Design the fuselage length between a UAV's wing and its tail. x is measured aft from the wing's leading edge, which lies at z 130; mm.

- Front joint at x 297: 130 wide, z 25 to 157, pins 2 x 8 at y ±58, z 63.
- Rear joint at x 482: 98 wide, z 54 to 144, pins at y ±43, z 81.
- A hatch covers x 356 to 482 above a line from z 137 to 132. At its front end a sliding bolt, 9 wide and 6.4 thick, reaches 2.6 forward, 3.7 under the skin.
- The hatch ahead ends at x 297 and hooks a 9 wide barb 1.5 aft into this piece.
- A shelf 40 x 92 for the satellite receiver lies at x 420, underside z 96.
- Cooling air from the equipment ahead must leave through this bay.
- Load: each of two tail panels pushes with up to 11 N.
- Sun, 40 °C; 50 a year.

Tail loads are small, so mass decides: a 0.9 mm skin printed in ASA, which bears the sun. The bay stands on its wide front end, and the hatchway is open at the top.

The front frame is flat on the bed. The rear frame, and the arch at the hatchway's front edge, grow on 5 mm ramps instead. The shelf rests on two ledges that overlap it by 5 mm a side. Each starts from the skin as a slope about 20 mm lower in the print, so it needs no support.

Blocks under the skin at x 297 and 356 receive the barb and the bolt. Their slots are 9.4 mm wide, 0.2 mm clear on each side.

Air leaves through a rounded slot in the belly, 44 x 16 mm, centred at x 430.

CAD program (CadQuery, mm):

```python
"""Rear bay."""

import math
import cadquery as cq

WALL = 0.9
GLUE = 0.1  # bond line
PIN_D, PIN_L, PIN_SUNK = 2, 8, 0.4  # carbon pins that line up glued pieces, and how far their holes run past each end
FAR = 400  # reaches past any section
NOSE_X, NOSE_Z = -274, 72
HULL_ROWS = [  # x, half width, top, bottom
    (-245, 38, 116, 44), (-193, 58, 142, 33), (-110, 69, 161, 25), (-18, 71, 168, 19), (105, 70, 167, 16),
    (297, 65, 157, 25), (482, 49, 144, 54), (610, 32, 135, 83), (700, 18, 129, 104), (733, 12, 127, 111)]
BACK_FULL, BELLY_FULL = 2.1, 2.5  # 2 is an ellipse, more is fuller
SPLITS = [-193, -18, 105, 297, 482, 610, 732]  # x of the joints between segments
FRAME_W, FRAME_T, FRAME_RAMP = 4, 1.5, 5  # ring at each end of a segment
FRAME_PIN_INSET, FRAME_PIN_ANGLES, FRAME_BOSS_D = 3.2, (-25, 205), 8
OUTLET_X, OUTLET_L, OUTLET_W = 430, 44, 16  # cooling air leaves through the belly
MIDDLE_HATCH, REAR_HATCH = (60, 297, 149, 138), (356, 482, 137, 132)  # ends, height of the sill there
SILL_W = 6
SILL_T = 1.8
PAD_DEEP, PAD_W = 3.5, 16  # flat seat under the crown for tongue and bolt guide
TONGUE_L = 15
CATCH_REACH = 2.6
BOLT_L = 20
BOLT_W = 9
BOLT_T = 6.4
BOLT_PLAY = 0.2
SPRING_FITTED = 16
SPRING_NEST = 4
SPRING_START = BOLT_L - SPRING_NEST
GUIDE_END = SPRING_START + SPRING_FITTED + 2.5
GPS_X = 420
GPS_SHELF_Z = 96
GPS_SHELF_L = 40
GPS_SHELF_W = 92
LEDGE_W = 5
AFT, SPAN = cq.Vector(1, 0, 0), cq.Vector(0, 1, 0)

hull_rows = [(NOSE_X, 0, NOSE_Z, NOSE_Z), *HULL_ROWS]
hull_lines = cq.Edge.makeSpline(
    [cq.Vector(*row[1:]) for row in hull_rows],
    parameters=[math.sqrt(row[0] - NOSE_X) for row in hull_rows],
)


def brick(x0, x1, y0, y1, z0, z1):
    corner = (min(x0, x1), min(y0, y1), min(z0, z1))
    return cq.Workplane("XY", origin=corner).box(abs(x1 - x0), abs(y1 - y0), abs(z1 - z0), centered=False)


def side_prism(outline, half):
    """An outline in x and z, drawn out along y to both sides."""
    return cq.Workplane("XZ", origin=(0, half, 0)).polyline(outline).close().extrude(2 * half)


def plan_prism(outline, z0, z1):
    """An outline in x and y, drawn out along z."""
    return cq.Workplane("XY", origin=(0, 0, z0)).polyline(outline).close().extrude(z1 - z0)


def curve(point, t0, t1, steps):
    """A spline through point(t), with its true direction at both ends."""
    ts, dt = [t0 + (t1 - t0) * k / steps for k in range(steps + 1)], (t1 - t0) / steps * 1e-3
    ends = [(point(t0 + dt) - point(t0)) * 1e3, (point(t1) - point(t1 - dt)) * 1e3]
    return cq.Edge.makeSpline([point(t) for t in ts], tangents=ends, parameters=list(range(steps + 1)), scale=False)


def hull_at(x, inset=0.0):
    """Half width, top and bottom at x, of the surface that lies inset under the skin."""
    here, beyond = (hull_lines.positionAt(math.sqrt(at - NOSE_X), mode="parameter").toTuple() for at in (x, x + 0.01))
    return [a - way * inset * math.hypot(1, (b - a) / 0.01) for a, b, way in zip(here, beyond, (1, 1, -1))]


def oval_point(x, half, top, bottom, angle, full):
    c, s = math.cos(math.radians(angle)), math.sin(math.radians(angle))
    r = (abs(c) ** full + abs(s) ** full) ** (-1 / full)
    return cq.Vector(x, half * r * c, (top + bottom) / 2 + (top - bottom) / 2 * r * s)


def oval(x, half, top, bottom):
    back = curve(lambda a: oval_point(x, half, top, bottom, a, BACK_FULL), 0, 180, 10)
    belly = curve(lambda a: oval_point(x, half, top, bottom, a, BELLY_FULL), 180, 360, 10)
    return cq.Wire.assembleEdges([back, belly])


def hull_point(x, angle, inset):
    return oval_point(x, *hull_at(x, inset), angle, BACK_FULL if angle % 360 < 180 else BELLY_FULL)


def hull_width(x, z):
    """Half width of the back at height z."""
    half, top, bottom = hull_at(x)
    return half * (1 - abs((2 * z - top - bottom) / (top - bottom)) ** BACK_FULL) ** (1 / BACK_FULL)


def hull(x0, x1, inset=0.0, sections=6):
    u0, u1 = math.sqrt(x0 - NOSE_X), math.sqrt(x1 - NOSE_X)
    xs = [NOSE_X + (u0 + (u1 - u0) * k / (sections - 1)) ** 2 for k in range(sections)]
    return cq.Workplane(obj=cq.Solid.makeLoft([oval(x, *hull_at(x, inset)) for x in xs]))


def ring_frame(x, way, thick=FRAME_T, ramp=0, low=0):
    """A frame with its face at x, growing toward way. With a ramp behind it, it prints at the top of a segment."""
    back = x + way * (thick + ramp)
    sections = [oval(at, *hull_at(x, FRAME_W)) for at in (x - way, x + way * (thick if ramp else thick + 1))]
    if ramp:
        sections.append(oval(back + way, *hull_at(back + way, -0.6)))
    return brick(x, back, -FAR, FAR, low, FAR).cut(cq.Solid.makeLoft(sections, True))


def pin_rods(x, start, d, length):
    """A rod along x at each pin of the frame at x."""
    pins = [hull_point(x, angle, FRAME_PIN_INSET) for angle in FRAME_PIN_ANGLES]
    return (
        cq.Workplane("YZ", origin=(start, 0, 0))
        .pushPoints([(pin.y, pin.z) for pin in pins])
        .circle(d / 2)
        .extrude(length)
    )


def pinned_frame(x):
    """A flat frame, with a boss behind each of its pins."""
    return ring_frame(x, 1).add(pin_rods(x, x, FRAME_BOSS_D, PIN_L / 2 + 0.2))


def ramped_frame(x, way):
    """A frame with a ramp behind it, and a lug that rises out of the ramp behind each of its pins."""
    inner, deep, out = -FRAME_BOSS_D / 3, PIN_L / 2 + 1.5, 2 * FRAME_PIN_INSET
    lug = side_prism([(inner, 0), (out, 0), (out, deep + 1.3 * (out - inner)), (inner, deep)], -inner)
    frame = ring_frame(x, way, ramp=FRAME_RAMP)
    for angle in FRAME_PIN_ANGLES:
        pin = hull_point(x, angle, FRAME_PIN_INSET)
        place = cq.Location(cq.Plane(pin, hull_point(x, angle, 0) - pin, AFT * way))
        frame = frame.add(lug.val().moved(place))
    return frame


def pin_holes(x):
    return pin_rods(x, x - PIN_L / 2 - PIN_SUNK, PIN_D + 2 * GLUE, PIN_L + 2 * PIN_SUNK)


def sill_z(hatch, x):
    x0, x1, z0, z1 = hatch
    return z0 + (z1 - z0) * (x - x0) / (x1 - x0)


def over_sill(hatch, low, high=FAR, past=0.0):
    """What lies between two heights over a hatch's sill."""
    ends = (hatch[0] - past, hatch[1] + past)
    return side_prism([(x, sill_z(hatch, x) + low) for x in ends] + [(x, sill_z(hatch, x) + high) for x in ends[::-1]], FAR)


def hatchway(hatch, low, high):
    """The opening that the sill and the hatch's rim leave."""
    xs = [hatch[0] + (hatch[1] - hatch[0]) * k / 6 for k in range(7)]
    edge = [(x, hull_width(x, sill_z(hatch, x)) - SILL_W) for x in xs]
    return plan_prism(edge + [(x, -y) for x, y in edge[::-1]], 0, FAR).intersect(over_sill(hatch, low, high, 1))


def crown(x, way, length):
    """A plane on the back at x, whose X runs toward way along the skin and whose Z points out."""
    here = cq.Vector(x, 0, hull_at(x)[1])
    there = cq.Vector(x + way * length, 0, hull_at(x + way * length)[1])
    along = (there - here).normalized()
    return cq.Plane(here, along, along.cross(SPAN * way))


def bolt_place(hatch):
    return cq.Location(crown(hatch[0], 1, GUIDE_END))


def tongue_place(hatch):
    """Moved along the skin until the seat under it starts at the seam."""
    plane = crown(hatch[1], -1, TONGUE_L)
    return cq.Location(plane) * cq.Location(cq.Vector(PAD_DEEP * plane.zDir.x / plane.xDir.x, 0, 0))


def keeper(place):
    """The block under the back that a bolt or tongue enters."""
    deep = PAD_DEEP + BOLT_T + 2.8
    return side_prism([(0, 2), (0, -deep), (-5, -deep), (-7 - deep, 2)], PAD_W / 2).val().moved(place)


def keeper_slot(place):
    slot = brick(-CATCH_REACH - 0.8, 6, -BOLT_W / 2 - BOLT_PLAY, BOLT_W / 2 + BOLT_PLAY, -PAD_DEEP - BOLT_T - 2 * BOLT_PLAY, -PAD_DEEP + 0.05)
    return slot.val().moved(place)


x0, x1 = SPLITS[3:5]
tongue, bolt = tongue_place(MIDDLE_HATCH), bolt_place(REAR_HATCH)
ledge = GPS_SHELF_W / 2 - LEDGE_W
start, end = GPS_X - GPS_SHELF_L / 2, GPS_X + GPS_SHELF_L / 2
shelf = plan_prism([(start - 40, ledge + 30), (start, ledge), (end, ledge), (end, ledge + 30)], GPS_SHELF_Z - SILL_T, GPS_SHELF_Z)

frames = (
    pinned_frame(x0)
    .add(ramped_frame(x1, -1))
    .add(ring_frame(REAR_HATCH[0], -1, ramp=FRAME_RAMP, low=REAR_HATCH[2] - SILL_T))
)
room = (
    hull(x0, x1, WALL)
    .cut(frames)
    .cut(over_sill(REAR_HATCH, -SILL_T, 1).add(keeper(tongue)).add(keeper(bolt)))
    .cut(shelf)
    .cut(shelf.mirror("XZ"))
)

outlet = cq.Workplane("XY").center(OUTLET_X, 0).slot2D(OUTLET_L, OUTLET_W).extrude(GPS_SHELF_Z - 20)
bay = (
    hull(x0, x1)
    .cut(room)
    .cut(over_sill(REAR_HATCH, 0).add(hatchway(REAR_HATCH, -FRAME_W, 2)))
    .cut(keeper_slot(tongue))
    .cut(keeper_slot(bolt))
    .cut(pin_holes(x0))
    .cut(pin_holes(x1))
    .cut(outlet)
)

result = bay
```
